Below the tail boom of a small unmanned helicopter, two slanting braces run from the frame to a collar on the boom. This part is the long member of such a brace, between two end fittings whose eyes are 665 mm apart. Each fitting has a shoulder 24 mm from its eye, and beyond it a round spigot, 7.9 mm across and 15 mm long. A hard landing presses each brace with 250 N along its length; rain and farm chemicals reach it. At two per machine, the yearly number is 240.

A slender member in compression fails by buckling, so a thin tube beats a solid rod of the same mass. Drawn aluminium tube, 10 mm outside and 8 mm inside, slips over the 7.9 mm spigots with a thin gap for glue.

Its second moment is 290 mm⁴. Over the 665 mm between the eyes it buckles at π² × 69,000 × 290 / 665² = 447 N, against the 250 N asked. A 0.5 mm wall on the same bore would buckle near 190 N.

The length is 665 − 2 × 24 = 617 mm, so both ends butt on the fittings' shoulders. The push then goes through metal, and the glue only has to hold in tension.

The tube is sawn square and anodised. It has no holes to weaken it.

The part in CadQuery (millimetres):

```python
"""Strut."""

import math
import cadquery as cq

BOOM_Z = 450
FORK_X = 960
STRUT_FOOT = (302, 354)
STRUT_D = 10
STRUT_EYE = 24
STRUT_SPAN = math.hypot(FORK_X - STRUT_FOOT[0], BOOM_Z - STRUT_FOOT[1])
d = STRUT_D
bore = STRUT_D - 2
length = round(STRUT_SPAN - 2 * STRUT_EYE, 1)

result = cq.Workplane("XY").circle(d / 2).circle(bore / 2).extrude(length)
```
